A robot's forearm rolls on a hollow reducer, driven by a belt from a motor below it. One part must hold reducer, belt drive and motor plate to the elbow.

Datum: roll axis and the elbow's front face; x across, z up.

- Elbow: face 128 wide, from z = −110 to 62, with M6 threads at x = ±53, z = −96, −46 and 48, and 6 mm dowels at (±54.5, 0).
- Reducer, in front: pilot 60, eight M5 threads on a 77 circle from 22.5°. A collar's 4 mm flange lies behind it, and the seat for that flange is 38 mm from the elbow.
- Pulleys: 55 over their flanges, 62.5 between centres, the motor's below and adjustable by 1.5 mm each way. They reach 22 mm forward of the elbow's face.
- Motor plate: four M4 screws at (±38, −44.5) and (±38, −80.5), from the elbow's side.
- Load: 205 N m of tilt, 125 N m of roll.
- 120 a year; light, as it rides on the arm.

Reducer, dowels and belt must stay in line, and the part rides on the arm, so I mill it from 6061-T6 plate in two set-ups, one from each side.

The block is 128 × 172 × 38, flush with the elbow. From behind, a pocket 29 deep takes the pulleys and leaves a 9 mm web for the reducer. The pocket's slot is 62 wide, so the 55 mm motor pulley still has 2 mm when the belt is tensioned. Round the roll axis it widens to 90, because the heads of the M5 screws on the 77 circle reach 85.5. A 60 mm bore through the web centres the reducer.

Six M6 screws enter from the front in counterbores 10 deep. Tilting about the lower edge, 205 N m loads the top pair with about 550 N each. One dowel has a round hole, the other a slot that points at it. The motor plate's M4 threads are blind, beside the pocket.

The model, in CadQuery:

```python
"""A4 housing; A4 is the roll axis. x and z are as in the brief; y runs forward, and the elbow's front face is at y = 80."""

import math
import cadquery as cq

ELBOW_UP = 150  # from the elbow's own axis, where its heights below start, up to the roll axis
LEAD_IN = 0.5
SLOT_TRAVEL = 2  # a dowel's slot is so much longer than wide
PITCH = {3: 0.5, 4: 0.7, 5: 0.8, 6: 1, 8: 1.25, 10: 1.5, 12: 1.75}
CLEAR = {3: 3.4, 4: 4.5, 5: 5.5, 6: 6.6, 8: 9, 10: 11, 12: 13.5}


def corners(w, h, at=(0, 0)):
    return [(at[0] + u * w / 2, at[1] + v * h / 2) for u, v in ((1, 1), (-1, 1), (-1, -1), (1, -1))]


def drilled_depth(depth, pitch=0):
    """How deep a hole has the drill's full diameter."""
    return depth + (math.ceil(3 * pitch) if pitch else 0.5)


A4_SPIGOT = 60
A4_CENTRES = 62.5
ELBOW_W = 128
ELBOW_END = 80
ELBOW_Z = (40, 212)
ELBOW_EDGE = 12
A4_HOUSING_SCREWS = [(x, z) for x in (-53, 53) for z in (54, 104, 198)]
A4_HOUSING_DOWELS = [(x, ELBOW_UP) for x in (-54.5, 54.5)]
A4_HOUSING_T, A4_POCKET, A4_POCKET_D, A4_SLOT_D = 38, 29, 90, 62
A4_HOUSING_Y = ELBOW_END + A4_HOUSING_T
MOTOR_PLATE_SCREWS = (36, 76)
A4_DOWELS = [(x, z - ELBOW_UP) for x, z in A4_HOUSING_DOWELS]

REAR = cq.Workplane("XZ", origin=(0, ELBOW_END, 0))
POCKET_FLOOR = cq.Workplane("XZ", origin=(0, ELBOW_END + A4_POCKET, 0))
FRONT = cq.Workplane("ZX", origin=(0, A4_HOUSING_Y, 0))  # its own x is the part's z


def drill(points):
    """A blind hole's shape, from its profile of radius and depth, running forward from the origin."""
    return cq.Workplane("XY").polyline([(0, 0)] + points).close().revolve(360, (0, 0, 0), (0, 1, 0))


def tapped(d, depth):
    core, deep = (d - PITCH[d]) / 2, drilled_depth(depth, PITCH[d])
    return drill([(d / 2, 0), (d / 2, depth), (core, depth), (core, deep), (0, deep + 0.6 * core)])


def reamed(d, depth):
    core, deep = (d - 0.2) / 2, drilled_depth(depth)
    return drill([(d / 2, 0), (d / 2, deep), (core, deep), (0, deep + 0.6 * core)])


# plate
body = (
    cq.Workplane("XZ", origin=(0, A4_HOUSING_Y, 0))
    .center(0, sum(ELBOW_Z) / 2 - ELBOW_UP)
    .rect(ELBOW_W, ELBOW_Z[1] - ELBOW_Z[0])
    .extrude(A4_HOUSING_T)
    .edges("|Y")
    .fillet(ELBOW_EDGE)
)

# pocket
body = body.copyWorkplane(REAR).circle(A4_POCKET_D / 2).cutBlind(-A4_POCKET)
body = (
    body.copyWorkplane(REAR)
    .center(0, -A4_CENTRES / 2)
    .slot2D(A4_CENTRES + A4_SLOT_D, A4_SLOT_D, 90)
    .cutBlind(-A4_POCKET)
)

# spigot bore with its lead-in
body = (
    body.copyWorkplane(FRONT)
    .circle(A4_SPIGOT / 2)
    .cutBlind(-(A4_HOUSING_T - A4_POCKET))
    .faces(">Y")
    .edges(cq.selectors.RadiusNthSelector(-1))
    .chamfer(LEAD_IN)
)

# housing bolts and reducer bolts
body = (
    body.copyWorkplane(FRONT)
    .pushPoints([(z - ELBOW_UP, x) for x, z in A4_HOUSING_SCREWS])
    .cboreHole(CLEAR[6], 11, 10)
)
body = body.copyWorkplane(POCKET_FLOOR).polarArray(77 / 2, 22.5, 360, 8).hole(CLEAR[5])

# motor plate screws
for x, z in corners(*MOTOR_PLATE_SCREWS[::-1], (0, -A4_CENTRES)):
    body = body.cut(tapped(4, 10).translate((x, ELBOW_END, z)))

# Of two dowels, the first stands in a round hole and the second in a slot, which points at it:
# so both go in, however their distance scatters.
body = body.cut(reamed(6, 10).translate((A4_DOWELS[0][0], ELBOW_END, A4_DOWELS[0][1])))
body = body.copyWorkplane(REAR).center(*A4_DOWELS[1]).slot2D(SLOT_TRAVEL + 6, 6).cutBlind(-10)

result = body
```
